Two swinging arms of a hand exoskeleton's thumb linkage need a fixed base that joins their pivots to a flat aluminium spine. Taking the first pivot as datum, the second is 22.3 mm further along the spine, both axes stand 6.2 mm off its face, and 2 mm screws for plastics come through the spine at 5 and 16.5 mm along, in the linkage's middle plane, and reach 4.5 mm past its face; each pivot has a plain bush, 4.54 mm outside and 6 mm long, to be pressed in, and the arms' plates run 6.1 mm apart on either side. The stalled drive loads a pivot with up to 55 N, a cross pin comes as near as 5.3 mm to the pivots' line on the side away from the spine, and 20 a year are built for indoor use.

A single block of acetal can hold both bushes and take the screws directly, so no bracket is needed. It's milled, with both 4.5 mm bores cut in one setting, because their distance sets the linkage's motion. At 5 mm thick it lets the bushes stand half a millimetre proud and keep the plates off it.

Toward the spine the outline fills out to a flat foot 22.3 mm long, so the pivots' pull can't rock it. Away from the spine it follows a 3.75 mm radius round each bush, which clears the passing cross pin by more than one and a half millimetres.

The screws form their own threads in 1.6 mm pilots drilled from the foot, 6 mm deep for 4.5 mm of screw. Each pilot has 1.7 mm of acetal above and below, and nearly 2 mm or more to the nearest bush. Beside a bush, 55 N is under 4 MPa.

The model, in CadQuery:

```python
"""Thumb ground link."""

from math import acos, cos, pi, sin
import cadquery as cq

BASE_SPAN = 22.3  # between the two pivots' axes
LINK_T, LINK_R = 5, 3.75
BUSH_D = 4.5
LEAD_IN = 0.3
SPINE_FACE = -6.2
SPINE_SCREWS, SPINE_PILOT_DEEP = (-45, -38, 5, 16.5), 6
PILOT = 1.6

CORNER_R = 1
CORNER_X = SPINE_FACE + CORNER_R


def on_circle(x, y, r, angle):
    return (x + r * cos(angle), y + r * sin(angle))


# direction of the normal to the sloping end face, from +x
turn = pi - acos((LINK_R - CORNER_R) / -CORNER_X)

link = (
    cq.Workplane("XY")
    .moveTo(LINK_R, BASE_SPAN)
    .threePointArc(on_circle(0, BASE_SPAN, LINK_R, turn / 2), on_circle(0, BASE_SPAN, LINK_R, turn))
    .lineTo(*on_circle(CORNER_X, BASE_SPAN, CORNER_R, turn))
    .threePointArc(on_circle(CORNER_X, BASE_SPAN, CORNER_R, (turn + pi) / 2), (SPINE_FACE, BASE_SPAN))
    .lineTo(SPINE_FACE, 0)
    .threePointArc(on_circle(CORNER_X, 0, CORNER_R, -(turn + pi) / 2), on_circle(CORNER_X, 0, CORNER_R, -turn))
    .lineTo(*on_circle(0, 0, LINK_R, -turn))
    .threePointArc(on_circle(0, 0, LINK_R, -turn / 2), (LINK_R, 0))
    .close()
    .extrude(LINK_T)
)

bores = (
    cq.Workplane("XY")
    .pushPoints([(0, 0), (0, BASE_SPAN)])
    .circle(BUSH_D / 2)
    .extrude(LINK_T)
)
link = link.cut(bores)
link = link.edges("%CIRCLE").filter(lambda e: e.IsClosed()).chamfer(LEAD_IN)

pilots = (
    cq.Workplane("YZ", origin=(SPINE_FACE, 0, LINK_T / 2))
    .pushPoints([(y, 0) for y in SPINE_SCREWS[2:]])
    .circle(PILOT / 2)
    .extrude(SPINE_PILOT_DEEP)
)

result = link.cut(pilots)
```
